Two horizontal strips, above and below the window, help to seal the door of a heated, humid cabinet. This is the design of that strip; 1,200 are needed a year.

Datum: the middle of the door opening, on the window's inner face.

- The strip is fixed to the flat window and closes against a flat metal frame, 9 mm away when the door is shut.
- Its centreline lies 99 mm from the datum. The opening ends at 93 mm and the window at 104 mm, so the strip must stay between them.
- Vertical strips of the same profile meet it at both ends, on centrelines 159 mm to each side. The corners must close.
- Magnets hold the door and can spare about 5 N for this strip.
- Air at up to 60 °C, condensation, wiping with 70% ethanol.

Only 5 N over 318 mm is available, about 16 N per metre, so the strip must bend rather than be crushed. A solid profile would need far more force for the same squeeze. I choose a hollow D in EPDM, which stands warmth, water and ethanol.

The D is 9 mm wide, inside the 11 mm band between opening and window edge. It is 10.4 mm high for a 9 mm gap, so the closed door squeezes it by 1.4 mm to take up unevenness. The wall is 0.6 mm, and the rubber 40 Shore A (1.7 MPa). I estimate 3 N for the strip at that squeeze, to be tested. A 0.7 mm wall in 60 Shore A rubber (3.6 MPa) would need about 10 N, twice the 5 N available, and could keep the door from closing fully. Its walls, held at their feet by the glued base, would resist with about 13 N per millimetre at first, so 0.4 mm of squeeze would already take the 5 N; then they would bow and the force level off. The force goes with the rubber's modulus and the cube of the wall: 10 × 1.7/3.6 × (0.6/0.7)³ = 3 N. In the softer rubber, a wall that comes out at 0.7 mm still stays just under 5 N. I ask the designer of the vertical strips for the same 40 Shore A rubber and 0.6 mm wall. The flat side gives a full-width face to stick to the window, and the round side meets the frame.

One constant section suits extrusion. Both ends are cut at 45° through the corner points, 318 mm apart on the centreline, so that the hollow profiles meet face to face.

The part in build123d (millimetres):

```python
"""Long gasket."""

from functools import cache
from build123d import *

CUT = Mode.SUBTRACT
SIDES = (-1, 1)
GASKET_X = 159
GASKET_W = 9
GASKET_H = 10.4
GASKET_WALL = 0.6


@cache
def make_gasket(half):
    """A hollow D strip of 40 Shore A, mitred at both ends.

    The origin is the middle of its flat side, 99 mm from the brief's datum.
    Y points away from the middle of the opening, and Z towards the frame.
    """
    r = GASKET_W / 2
    with BuildPart() as gasket:
        with BuildSketch(Plane.YZ):
            for inset, mode in ((0, Mode.ADD), (GASKET_WALL, CUT)):
                with Locations((0, inset)):
                    Rectangle(2 * (r - inset), GASKET_H - r - inset, align=(Align.CENTER, Align.MIN), mode=mode)
                with Locations((0, GASKET_H - r)):
                    Circle(r - inset, mode=mode)
        extrude(amount=half + r, both=True)
        for s in SIDES:
            split(bisect_by=Plane((s * half, 0, 0), z_dir=(-s, 1, 0)))
    return gasket.part


result = make_gasket(GASKET_X)
```
